Please design the post that carries one side of a standing platform hung beside a vehicle's wheel. Take the centre of its top end as datum.

- A hinge bracket grips the top 27.6 mm, with 26.0 mm between its cheeks.
- The platform hangs on an 8 mm cross bolt at one of four heights: 50, 135, 220 or 305 mm below datum, on the post's axis. Its ears are also 26.0 mm apart where they rub on the post.
- The platform butts on the front face, 12.7 mm in front of the bolt's axis, down to 48.7 mm below the bolt.
- A folded arm lies behind, its face 17.3 mm from the post's axis.

The platform puts 108 N m on the post, bending it in the fore-and-aft plane, and 3.4 kN on the bolt. Twice that must leave no set. Expect rain and road salt. A 3 mm cap will be welded on the top end. A bought plug with a 4 mm drain hole can close the foot, so that what rains in at the free bolt holes runs out. We need 40,000 a year.

The 26.0 mm gaps and the front face at 12.7 mm point to stock 25.4 mm square tube, which leaves 0.3 mm a side for powder coat and movement. It also stays 4.6 mm clear of the folded arm.

With a 1.9 mm wall the section modulus is about 1,210 mm³ at a hole, so 108 N m gives 90 MPa, and 180 MPa at twice the load. S355 carries that. The bolt bears on two walls: 3,400 / (2 x 1.9 x 8) = 112 MPa.

The four 8.5 mm holes go through the side walls, at mid-depth, where fore-and-aft bending stresses the tube least. They are drilled through both walls in one pass in a jig, so the bolt runs square.

The lowest butt ends 353.7 mm below the top. I saw the tube to 356 mm, so the platform still bears fully in the lowest setting. The same piece serves left and right.

The model, in CadQuery:

```python
"""Upright. z = 0 is the foot, and z points up; the brief's datum, the top end, is at z = 356."""

import cadquery as cq

TUBE, WALL, CORNER = 25.4, 1.9, 3  # 1 inch 14 gauge tube
HOLE = 8.5  # for the 8 mm cross bolt
UPRIGHT_L = 356
FIRST_HOLE, HEIGHT_PITCH, HEIGHTS = 51, 85, 4
HEIGHT_HOLES = [FIRST_HOLE + k * HEIGHT_PITCH for k in range(HEIGHTS)]


def square_bar(size, corner, length):
    return (
        cq.Workplane("XY")
        .rect(size, size)
        .extrude(length)
        .edges("|Z")
        .fillet(corner)
    )


def square_tube(size, wall, length):
    bore = square_bar(size - 2 * wall, CORNER - wall, length)
    return square_bar(size, CORNER, length).cut(bore)


wall = WALL
length = UPRIGHT_L
holes = HEIGHT_HOLES

pins = (
    cq.Workplane("YZ")
    .pushPoints([(0, z) for z in holes])
    .circle(HOLE / 2)
    .extrude(TUBE, both=True)
)

result = square_tube(TUBE, wall, length).cut(pins)
```
